One side of a welding robot's forearm carries a belt drive in the open. Cover it against spatter and dust, and let service staff reach the belt.

Datum: the wrist's bend axis on the milled side face; distances run back from it and out from the face.
- Face: round about the axis at 41.7 mm radius, then straight, 83 mm high, to 180 mm back.
- Pulleys 26 mm across on the axis and 141 mm back, standing 18 mm out; the rear shaft stands 19 mm out.
- A motor's end cap, 34 mm across, 96 mm back, 7 mm out.
- Openings in the face: 63 mm round the axis; a 48 × 74 mm pocket centred 141 mm back; a 39 mm high notch from 75 to 162 mm back.

The rest of the face may be tapped. Stay within 33 mm of the face. The arm can brush against clamps. 400 a year.

Knocks and hot spatter rule out thin plastic, and a deep shell with round ends is awkward in folded sheet. I cast it in A356 in sand, which suits 400 a year, and mill the joint face.

The outline follows the forearm: 41.5 mm radius round the axis and 180 mm back. The shell is 25 mm high with a 4 mm roof, so 21 mm is free inside and the 19 mm shaft clears by 2 mm. Walls are about 4 mm with 2° of draft, and the outer edge is rounded by 10 mm so that it slides off a clamp.

Four M4 screws go where the face has metal: two 171 mm back, behind the pocket, and two 48 mm back, between the round opening and the pocket, all 30 mm above or below the axis. Bosses inside carry them, and 11 mm deep counterbores hide the heads.

The part in FreeCAD (millimetres):

```python
"""Right cover."""

import math
import FreeCAD as App
import Part
from FreeCAD import Vector

CLEARANCE = 4.5
COUNTERBORE = 8
DRAFT = 2
COVER_L, COVER_R, COVER_H, COVER_WALL, COVER_PARTING = 180, 41.5, 25, 4, -2
COVER_BOLTS = [(x, y) for x in (-171, -48) for y in (-30, 30)]
BOLT_GRIP = 14


def line(a, b):
    return Part.LineSegment(a, b).toShape()


def corner_arc(x, y, z, radius, start):
    """A quarter circle about a point, anticlockwise from the start angle."""
    points = []
    for angle in (start, start + 45, start + 90):
        a = math.radians(angle)
        points.append(Vector(x + radius * math.cos(a), y + radius * math.sin(a), z))
    return Part.Arc(*points).toShape()


def cover_outline(z, radius):
    """A side cover and its seat: round about the bend axis, square at the back."""
    back = COVER_R - COVER_L - radius
    corner = radius - 30
    x, y = back + corner, radius - corner
    return Part.Wire([
        Part.Arc(Vector(0, -radius, z), Vector(radius, 0, z), Vector(0, radius, z)).toShape(),
        line(Vector(0, radius, z), Vector(x, radius, z)),
        corner_arc(x, y, z, corner, 90),
        line(Vector(back, y, z), Vector(back, -y, z)),
        corner_arc(x, -y, z, corner, 180),
        line(Vector(x, -radius, z), Vector(0, -radius, z)),
    ])


def boss_outline(x, y, z, length, width, radius):
    a, b = length / 2, width / 2
    i, j = a - radius, b - radius
    return Part.Wire([
        line(Vector(x + a, y - j, z), Vector(x + a, y + j, z)),
        corner_arc(x + i, y + j, z, radius, 0),
        line(Vector(x + i, y + b, z), Vector(x - i, y + b, z)),
        corner_arc(x - i, y + j, z, radius, 90),
        line(Vector(x - a, y + j, z), Vector(x - a, y - j, z)),
        corner_arc(x - i, y - j, z, radius, 180),
        line(Vector(x - i, y - b, z), Vector(x + i, y - b, z)),
        corner_arc(x + i, y - j, z, radius, 270),
    ])


def drafted_cover(radius, height, edge):
    """The cover's outline drawn up from the parting with draft, its top edge rounded."""
    top = COVER_PARTING + height
    inset = height * math.tan(math.radians(DRAFT))
    pad = Part.makeLoft([cover_outline(COVER_PARTING, radius), cover_outline(top, radius - inset)], True, True)
    return pad.makeFillet(edge, [e for e in pad.Edges if abs(e.CenterOfMass.z - top) < 0.001])


def boss(x, y, z, length, width, radius, height):
    """A rounded block drawn down from z with draft."""
    inset = height * math.tan(math.radians(DRAFT))
    return Part.makeLoft([
        boss_outline(x, y, z - height, length - 2 * inset, width - 2 * inset, radius - inset),
        boss_outline(x, y, z, length, width, radius),
    ], True, True)


def side_cover_room():
    room = drafted_cover(COVER_R - COVER_WALL, COVER_H - COVER_WALL + 2, 6)
    for x, y in COVER_BOLTS:
        room = room.cut(boss(x - 3, 1.15 * y, COVER_H, 20, 23, 7, COVER_H + 3))
    return room


cover = drafted_cover(COVER_R, COVER_H + 2, 10)
cover = cover.cut(side_cover_room())
cover = cover.common(Part.makeBox(COVER_L + 60, 100, COVER_H + 10, Vector(-COVER_L - 10, -50, 0)))

for x, y in COVER_BOLTS:
    cover = cover.cut(Part.makeCylinder(CLEARANCE / 2, BOLT_GRIP, Vector(x, y, 0)))
    cover = cover.cut(Part.makeCylinder(COUNTERBORE / 2, COVER_H - BOLT_GRIP, Vector(x, y, BOLT_GRIP)))

result = cover
Part.show(result)
```
